Until a fibre is connected, dust must be kept out of a transceiver's two optical ports. Fingers pull this part out and push it back, without tools.

From the nose's flat front face (mm): two square ports, 6.25 apart, 4.74 wide at the mouth and 4.69 at 6 deep, going on to 10. On the side where the strap rests, a slot for the fibre plug's latch runs along each port to 8.7 deep, about 2.2 wide and 1.3 high; it is open to the outside over its first 4.8, and from 1.2 deep on that opening is about 4.5 wide. From 7.1 deep a lens barrel of 2.9 diameter, chamfered to 2.4 at its end, stands in the middle of each port; don't touch its end. The module's handle must still swing past with the part in place. Its strap sweeps a radius of 9.6 about an axis 1.9 behind the face and 4.35 above the ports' axes, on the side away from the strap's rest, with 13.1 between its arms. We ship 500,000 modules a year, each with one.

Friction alone should hold it, so I want a soft material: black TPE, injection moulded, parted where grip and prongs meet.

Two prongs of 4.5 mm enter the ports loosely. Ribs 1 mm wide on their sides do the gripping: they overlap the port by 0.18 mm a side at the mouth and 0.10 at 6 mm, then taper off to lead in.

The prongs are 8 mm long, so they reach 0.9 mm past the barrels' ends. Each is cored to 3.1 mm at the tip, which clears the 2.9 barrel when centred. A prong has up to 0.16 mm of play up and down, so the core may rub the barrel's side, but the barrel's chamfer keeps it off the end. The core runs on into the grip to thin it. It leaves 1.6 mm at the front, but between the cores the grip stays solid, about 3.6 mm thick, and its surface may sink a little there.

The latch slots run on beneath the prongs and past their tips, so dust can still get into the ports. Only the barrels' ends are shielded, inside the cores. That misses the brief. Each prong needs a tongue beneath it, as long as the prong, that fills the slot. At 6 mm, behind the slot's opening, it also needs a thin lip round prong and tongue that overlaps the walls by 0.10 mm a side, as the ribs do there. TPE is soft enough to strip from the mould over such a lip. The plug then fits only one way up, and its seal and the pull it takes must be tried. Until then, clean the ports before a fibre goes in.

The grip is 12.9 x 7.4 mm and stands out by 3.6. With 3° of draft and a rounded front edge it clears the strap's sweep by about 0.1 mm; a longer one would be hit.

CAD program (FreeCAD, mm):

```python
"""Dust plug. x = 0 is the face that meets the nose, z = 0 the optical axes."""

import math

import FreeCAD as App
import Part
from FreeCAD import Vector

EDGE_R = 0.4
CORNER_R = 0.3
DRAFT, FINE_DRAFT = 2, 0.5
PLAY = 0.1
PORT_Y = 6.25 / 2
BARREL_D = 2.9
GRIP_L, GRIP_W, GRIP_H, GRIP_R, GRIP_DRAFT = 3.6, 12.9, 7.4, 0.6, 3  # the module's handle swings clear of it
PRONG, PRONG_L, RIB, RIB_W, GRIP_WALL = 4.5, 8, 4.9, 1, 1.6


def mirrored(side):
    """The corners of one side, and of the other on the way back."""
    return side + [(u, -v) for u, v in reversed(side)]


def rounded_rect(x, width, height, radius):
    """A wire across the x axis, width along y and height along z."""
    cy, cz = width / 2 - radius, height / 2 - radius
    arcs = []
    for y, z, start in [(cy, cz, 0), (-cy, cz, 90), (-cy, -cz, 180), (cy, -cz, 270)]:
        angles = [math.radians(start + a) for a in (0, 45, 90)]
        arcs.append([Vector(x, y + radius * math.cos(a), z + radius * math.sin(a)) for a in angles])
    edges = []
    for i, arc in enumerate(arcs):
        edges.append(Part.Arc(*arc).toShape())
        edges.append(Part.LineSegment(arc[2], arcs[(i + 1) % 4][0]).toShape())
    return Part.Wire(edges)


def drafted_block(x, width, height, radius, draft):
    """A rounded block from x = 0 to x that narrows on all sides."""
    inset = abs(x) * math.tan(math.radians(draft))
    base = rounded_rect(0, width, height, radius)
    end = rounded_rect(x, width - 2 * inset, height - 2 * inset, radius - inset)
    return Part.makeLoft([base, end], True, True)


ports = [Vector(0, PORT_Y, 0), Vector(0, -PORT_Y, 0)]
plug = drafted_block(-GRIP_L, GRIP_W, GRIP_H, GRIP_R, GRIP_DRAFT)
plug = plug.makeFillet(CORNER_R, [e for e in plug.Edges if e.BoundBox.XMax < -GRIP_L + 0.01])

# Hollow prongs with ribs that grip in the ports
corners = mirrored([(0, RIB / 2 + PLAY), (PRONG_L - 2, RIB / 2), (PRONG_L - 0.5, PRONG / 2 - 0.2)])
points = [Vector(x, y, -RIB_W / 2) for x, y in corners]
rib = Part.Face(Part.makePolygon(points + points[:1])).extrude(Vector(0, 0, RIB_W))
prong = drafted_block(PRONG_L, PRONG, PRONG, EDGE_R, FINE_DRAFT).fuse(rib)
for port in ports:
    plug = plug.fuse(prong.translated(port))
plug = plug.removeSplitter()

bore_l = PRONG_L + GRIP_L - GRIP_WALL
bore_r = BARREL_D / 2 + PLAY
bore_end_r = bore_r - bore_l * math.tan(math.radians(DRAFT))
bores = [
    Part.makeCone(bore_r, bore_end_r, bore_l, port + Vector(PRONG_L, 0, 0), Vector(-1, 0, 0))
    for port in ports
]

result = plug.cut(bores).removeSplitter()
Part.show(result)
```
